Operators push a disc brush up onto this hub blind and pull it off by hand; it drives the brush of a floor-scrubbing robot. Each robot has two, so 2,000 a year. The gearmotor's shaft is 16 mm thick with a 5 mm key standing 2 mm proud, and turns the hub with 7 N m, 14 at peak. Its shoulder is the datum, and the shaft ends 17.5 mm below it, with an M6 thread for a retaining screw and a centring cone. The brush's back seats 18 mm below the shoulder. It has three 10 mm lugs, 8 mm high, on a 74 mm circle, and a steel ring between 54 and 94 mm diameter for holding it up. Cleaning solution drips past the hub 66 mm from the axis and must reach the brush.

The shape is a disc on a boss, so it is turned from 6061-T6 bar, then drilled and broached.

The whole hub is 18 mm high, half a millimetre more than the shaft below its shoulder, so the screw clamps the hub and not the shaft's end. The 34 mm boss gives the key its length. At 14 N m the key presses with 1,750 N on about 13.5 × 2 mm, or 65 MPa, which this alloy bears.

The disc is 100 mm across. It covers the brush's steel ring, and stays 16 mm inside the line of the dripping water. Three 10.5 mm holes take the lugs with half a millimetre of play, so a brush finds them by feel; even if just one of them touches, it carries only 14 / 0.037 = 380 N.

Between them, three pockets 12.1 mm wide and 3 mm deep hold magnets flush with the lower face. They hold the brush up without a catch. The disc is 8 mm thick, as high as the lugs.

CAD program (FreeCAD, mm):

```python
"""Brush hub. z points up, and the shaft's shoulder lies at z = -2."""

import math

import FreeCAD as App
import Part
from FreeCAD import Vector

MAGNET = (12, 3)
BRUSH_SHAFT = 16
HUB_D = 100
HUB_LOW = -20
HUB_T = 8
HUB_R = 37
HUB_BOSS, HUB_KEYWAY, HUB_LUG = (34, -2), (5, 10.3), 10.5


def sin(angle):
    return math.sin(math.radians(angle))


def cos(angle):
    return math.cos(math.radians(angle))


def rod(x, y, d, z0, z1):
    return Part.makeCylinder(d / 2, z1 - z0, Vector(x, y, z0))


def block(x0, x1, y0, y1, z0, z1):
    return Part.makeBox(x1 - x0, y1 - y0, z1 - z0, Vector(x0, y0, z0))


def ring_of(radius, count, start=0):
    return [(radius * cos(start + 360 * k / count), radius * sin(start + 360 * k / count)) for k in range(count)]


def make_brush_hub():
    boss, top = HUB_BOSS
    hub = rod(0, 0, HUB_D, HUB_LOW, HUB_LOW + HUB_T)
    hub = hub.fuse(rod(0, 0, boss, HUB_LOW + HUB_T, top)).removeSplitter()
    hub = hub.cut(rod(0, 0, BRUSH_SHAFT, HUB_LOW, 0))
    hub = hub.cut(Part.makeCone(BRUSH_SHAFT / 2, BRUSH_SHAFT / 2 + 0.5, 0.5, Vector(0, 0, top - 0.5)))
    hub = hub.cut(block(0, HUB_KEYWAY[1], -HUB_KEYWAY[0] / 2, HUB_KEYWAY[0] / 2, HUB_LOW, 0))
    hub = hub.cut([rod(*at, HUB_LUG, HUB_LOW, 0) for at in ring_of(HUB_R, 3)])  # for the brush's three lugs
    hub = hub.cut([rod(*at, MAGNET[0] + 0.1, HUB_LOW, HUB_LOW + MAGNET[1]) for at in ring_of(HUB_R, 3, 60)])
    return hub.removeSplitter()


result = make_brush_hub()
Part.show(result)
```
